- Adjustable throttle for the exhaust of an air cylinder with 235.5 mm² of piston. It sets the rod's speed between 50 and 500 mm/s, with fine steps at the slow end, and can also shut.
- Datum: the upper edge of a 1.2 mm seat in a brass stem.
- Above it lies a 6.2 mm chamber, which must be sealed upwards against 10 bar with a standard O-ring.
- The air leaves the chamber by a 1.2 mm cross hole, centred 0.8 mm above the datum. The O-ring must seal above it at every setting.
- A threaded bush, M5.5 x 0.5, fills 5.7 to 8.2 mm. It also has to keep the needle from coming out.
- A 2 mm locknut sits on the bush and must hold at every setting.
- Set with a screwdriver from above; five turns from shut to open.
- Clean but oily air. Quantity: 2,000 a year.

Speed follows the open area: with choked air at 200 m/s and a flow coefficient of 0.8, the rod moves at area × 160 / 235.5 m/s. So 500 mm/s needs about 0.74 mm².

The tip has two tapers. The first, from 1.18 to 1.03 mm, gives 25 mm/s just open and about 85 mm/s after one turn. The second drops to 0.7 mm and reaches 500 mm/s at four turns. A 45 degree shoulder does the shutting, so the slender cone can't wedge in the seat.

The 6.1 mm collar guides the needle and carries the O-ring, squeezed 22%. It meets the bush after 2.5 mm of lift, which makes it captive. At that point 1.3 mm of thread is still engaged.

The needle is 10 mm long above the shoulder, so even when shut it stands 0.3 mm above the locknut. The slot is 0.8 mm wide and deep. It is turned from 303 stainless steel and passivated, so the fine cone doesn't corrode.

The model, in FreeCAD:

```python
"""Needle, from the underside of its collar, which lies 0.5 mm above the seat's edge when shut."""

import FreeCAD as App
import Part
from FreeCAD import Vector

EDGE = 0.2
M5_5 = (5.5, 0.5)
SMALL_GROOVE_W = 1.3
CHAMBER_D = 6.2
NEEDLE_L, COLLAR_D, COLLAR_L = 10, 6.1, 2.7
POPPET_D, CONE_ROOT_D, CONE_TIP_D, CONE_L = 2.2, 1.18, 0.7, 2.5  # the cone meters; its 45 degree shoulder shuts, and can't jam
FINE_TAPER_D, FINE_TAPER_END = 1.03, 2  # 25 mm/s just open; 85, 145, 200 and 500 mm/s at one, two, three and four turns
NEEDLE_GROOVE, NEEDLE_RELIEF = (4.65, 0.7, 0.7 + SMALL_GROOVE_W), (4.8, COLLAR_L, COLLAR_L + 1.2)
SLOT_W, SLOT_DEPTH = 0.8, 0.8
CONE_OUTLINE = [(CONE_TIP_D, -CONE_L), (FINE_TAPER_D, -FINE_TAPER_END), (CONE_ROOT_D, (CONE_ROOT_D - POPPET_D) / 2), (POPPET_D, 0),
                (COLLAR_D - 2 * EDGE, 0), (COLLAR_D, EDGE)]
NEEDLE_OUTLINE = [(COLLAR_D, COLLAR_L), (M5_5[0], COLLAR_L), (M5_5[0], NEEDLE_L - 0.4), (M5_5[0] - 0.8, NEEDLE_L)]


def half_section(outside, inside=None):
    """Half the section of a piece turned about Z."""
    inside = inside or [(0, outside[0][1]), (0, outside[-1][1])]
    points = [Vector(d / 2, 0, z) for d, z in [*outside, *inside[::-1]]]
    return Part.Face(Part.makePolygon(points + points[:1]))


def band(groove, d):
    """The section of a groove in a face of diameter d."""
    root, start, end = groove
    return half_section([(max(root, d), start), (max(root, d), end)], [(min(root, d), start), (min(root, d), end)])


needle = half_section(CONE_OUTLINE + NEEDLE_OUTLINE).revolve(Vector(0, 0, 0), Vector(0, 0, 1), 360)
for groove in (NEEDLE_GROOVE, NEEDLE_RELIEF):
    needle = needle.cut(band(groove, CHAMBER_D).revolve(Vector(0, 0, 0), Vector(0, 0, 1), 360))
# Screwdriver slot
slot = Part.makeBox(COLLAR_D, SLOT_W, SLOT_DEPTH, Vector(-COLLAR_D / 2, -SLOT_W / 2, NEEDLE_L - SLOT_DEPTH))
needle = needle.cut(slot).removeSplitter()

result = needle
Part.show(result)
```
